Two carriage rollers run up and down inside this mast post of a pallet stacker, 332 mm apart, each pressing fore or aft with 17 kN. They are 88.4 mm in diameter. Their treads lie 222.5 to 252.5 mm from the truck's middle, and small side rollers bear outward on a face at 256 mm. The upper roller's centre can rise to 1,713 mm above the floor.

The post stands on a leg at 76 mm and ends level with a crossbar at 1,725 mm. A body wall meets it 62.5 mm ahead of the roller centreline. Two M12 × 1 sensors look in at the rollers from outside, 15 mm behind that line, at heights of 135 and 1,688 mm. An end stop is held on from behind by two M10 screws at 1,684 and 1,704 mm. The truck works indoors, and 200 of these posts are needed a year.

The rollers need two parallel tracks and a side face over the whole height. Rolled mast channel in S355 has all three as delivered, so the post is only sawn to 1,649 mm, drilled and tapped. Milling tracks that long would add cost for nothing.

The section is 125 deep and 52 wide with 18 mm walls. Its 89 mm opening leaves the rollers 0.6 mm of play. The roller couple is 17 kN × 0.332 m = 5.6 kN·m. Over a section modulus of 103,000 mm³ that is 55 MPa. The flange's local bending under a roller comes on top, most of all near the upper end, and is to be tested.

The stop's screws enter the rear edge in line with the web, 9 mm from its outer face. There the M10 threads can run 24 mm deep; elsewhere the flange is only 18 mm thick. The sensors screw straight into threads through the web, close to the middle of the section, where bending stress is low. The upper one stays about 10 mm clear of the stop's drilled holes.

The model, in build123d:

```python
"""Left upright, turned half round from its place on the truck: -y looks to the truck's rear, -x to its middle.
y = 0 is the roller centreline, and z = 0 the post's foot, 76 above the floor."""

from functools import cache
from build123d import *

WALL = 6                        # side panels and bulkhead
BACK = 347                      # the bulkhead's front face
LEG_TOP = 76
MAST_Y = BACK + WALL
MAST_TOP = 1725
CHANNEL_D, CHANNEL_W, CHANNEL_T = 125, 52, 18       # mast section with an 89 track, drawn with an even wall
TRACK_Y = MAST_Y + CHANNEL_D / 2
END_SCREW_Z = (11, 31)
OVERRUN = 8
MAST_SWITCH_Y, MAST_SWITCH_Z = TRACK_Y + 15, (135, 1688)
LIFT = 1250                     # all that one stage of this height gives
BAR_H = 80
BAR_Z = (120, 335)
END_STOP_Z = BAR_Z[1] + BAR_H + LIFT + OVERRUN
PITCH = {3: 0.5, 4: 0.7, 5: 0.8, 6: 1, 8: 1.25, 10: 1.5, 12: 1.75}
RIGHT = (1, 0, 0)
LEFT = (-1, 0, 0)
REAR = (0, 1, 0)
UP = (0, 0, 1)
CUT = Mode.SUBTRACT


def at(point, way=UP, across=None):
    """A place: its z along way, its x along across."""
    return Location(Plane(point, across or (REAR if abs(way[0]) > 0.9 else RIGHT), way))


def outline(corners, plane=Plane.XY):
    """A sketch through corners (u, v) or (u, v, radius)."""
    with BuildSketch(plane) as sketch:
        Polygon(*[c[:2] for c in corners], align=None)
        for u, v, *radius in corners:
            if radius:
                fillet(sketch.vertices().sort_by_distance((u, v, 0))[0], radius[0])
    return sketch.sketch


def oblong(u0, u1, v0, v1, radius=0.0):
    return [(u, v, radius) if radius else (u, v) for u, v in ((u0, v0), (u1, v0), (u1, v1), (u0, v1))]


def plate(corners, thickness, plane=Plane.XY, mode=Mode.ADD):
    extrude(outline(corners, plane), thickness, dir=plane.z_dir, mode=mode)


def block(x0, x1, y0, y1, z0, z1, radius=0.0, mode=Mode.ADD):
    plate(oblong(x0, x1, y0, y1, radius), z1 - z0, Plane.XY.offset(z0), mode)


def turned(profile, place=Location(), mode=Mode.ADD):
    """Revolves corners (diameter, z) or (diameter, z, chamfer) about the z of a place."""
    points = [Vector(d / 2, z) for d, z, *_ in profile]
    corners = []
    for k, (_, _, *edge) in enumerate(profile):
        here, beside = points[k], (points[k - 1], points[(k + 1) % len(points)])
        corners += [here + (p - here).normalized() * edge[0] for p in beside] if edge else [here]
    revolve(place * outline([(c.X, c.Y) for c in corners], Plane.XZ), Axis.Z.located(place), mode=mode)


def pegs(d, points, way, length, mode=Mode.ADD):
    with Locations(*[at(p, way) for p in points]):
        Cylinder(d / 2, length, align=(Align.CENTER, Align.CENTER, Align.MIN), mode=mode)


def holes(d, points, way, depth):
    pegs(d, points, way, depth, CUT)


def tapped(d, points, way, depth, pitch=None):
    """Blind threads, drilled three pitches deeper."""
    pitch = pitch or PITCH[d]
    core, end = round(d - pitch + 0.01, 1), depth + 3 * pitch
    for p in points:
        turned([(0, 0), (d, 0), (d, depth), (core, depth), (core, end), (0, end + 0.3 * core)], at(p, way), CUT)


def channel(rear):
    """A mast channel along z: the back of its web on x = 0, open toward -x. The stop's screws go into the web's edge on the side rear."""
    inside = CHANNEL_D / 2 - CHANNEL_T
    block(-CHANNEL_W, 0, -CHANNEL_D / 2, CHANNEL_D / 2, 0, MAST_TOP - LEG_TOP)
    block(-CHANNEL_W, -CHANNEL_T, -inside, inside, 0, MAST_TOP - LEG_TOP, mode=CUT)
    tapped(10, [(-CHANNEL_T / 2, rear * CHANNEL_D / 2, END_STOP_Z + z - LEG_TOP) for z in END_SCREW_Z], (0, -rear, 0), 24)


@cache
def make_left_upright():
    with BuildPart() as p:
        channel(-1)
        holes(12, [(0, TRACK_Y - MAST_SWITCH_Y, z - LEG_TOP) for z in MAST_SWITCH_Z], LEFT, CHANNEL_T)
    return p.part


result = make_left_upright()
```
